Behind a flexible thigh strut, 66 mm wide, sit cross bars and screw ends that must not reach the wearer. Design the cover that carries a foam pad over them.

Datum: the strut's centre line and the middle of the group of bars. Four bars with level faces have their screws in rows 97 and 36 mm above and below the middle. Each face reaches 11 mm from its row toward the middle and 4.5 mm away from it; the widest gap between them is 50 mm. At each bar, M3 screw tips end level with the face, 27 mm to either side. M4 screw ends stop 1 mm below that level.

The two inner bars also have M3 threads 5 mm to either side of the centre line. In the lower bar these hold screws with 5.7 mm heads, 1.65 mm high, already fitted. The upper pair is free to use.

As the strut bends, the bars shift along it by up to 3 mm. The pad presses with 11 kPa. Twenty a year.

The cover has to bridge the bars, yet leave the strut free to bend. I use one flat sheet of ABS, 1.5 mm thick, 66 x 210 mm with 6 mm corners, which reaches past the outer bars.

Over the widest gap, 11 kPa on 66 mm is 0.73 N/mm. Taken as a simple beam, that bends the sheet with 227 N mm, and a section modulus of 24.8 mm³ gives 9 MPa.

Only the upper inner bar holds the sheet, through two 3.4 mm holes. At the lower one, the fitted heads stand in slots of 12 x 6.2 mm, which let the sheet slide 3.1 mm either way. If both bars held it, it would resist the strut's bending.

At the bar that holds the sheet, two 4.5 mm holes give room to the screw tips, 0.75 mm either way. The other three bars shift by up to 3 mm, and in such a hole a tip that stands slightly proud would catch the sheet. There, six slots of 10.5 x 4.5 mm along the strut leave the tips 3.75 mm either way. The outline and all holes are laser cut in one pass.

The part in CadQuery (millimetres):

```python
"""Thigh liner. It bridges the bars and covers the M4 screws' ends. Two screws in the upper inner bar hold it; its slots slide along the heads in the lower one as the strut bends."""

import cadquery as cq

CLEAR = {2: 2.4, 3: 3.4, 4: 4.5}
STRUT_W = 66
GUIDE_L = 204
EDGE_X = 27
EDGE_ROWS = (-97, -36, 36, 97)
THIGH_PAD, LINER_T, LINER_SLOT = (STRUT_W, GUIDE_L + 6, 6), 1.5, (12, 6.2)  # the sheet's width, length, corner; its thickness; the head slots' length, width
TIP_SLOT = (10.5, CLEAR[4])  # for the screw tips of the bars that shift
STOP_PIN_X = 5
STOP_ROWS = EDGE_ROWS[2], EDGE_ROWS[1]
GUIDE_SCREWS, GUIDE_STOPS = ([(way * x, 0) for way in (-1, 1)] for x in (EDGE_X, STOP_PIN_X))

width, length, corner = THIGH_PAD
liner = (
    cq.Workplane("XY")
    .rect(width, length)
    .extrude(-LINER_T)
    .edges("|Z")
    .fillet(corner)
    .pushPoints([(x, STOP_ROWS[0]) for x, _ in GUIDE_STOPS])
    .circle(CLEAR[3] / 2)
    .cutBlind(-LINER_T)
    .pushPoints([(x, STOP_ROWS[1]) for x, _ in GUIDE_STOPS])
    .slot2D(*LINER_SLOT, angle=90)
    .cutBlind(-LINER_T)
    .pushPoints([(x, STOP_ROWS[0]) for x, _ in GUIDE_SCREWS])
    .circle(CLEAR[4] / 2)  # room for the tips of the holding bar's M3 screws
    .cutBlind(-LINER_T)
    .pushPoints([(x, y) for x, _ in GUIDE_SCREWS for y in EDGE_ROWS if y != STOP_ROWS[0]])
    .slot2D(*TIP_SLOT, angle=90)  # the other bars' tips shift along these
    .cutBlind(-LINER_T)
)

result = liner
```
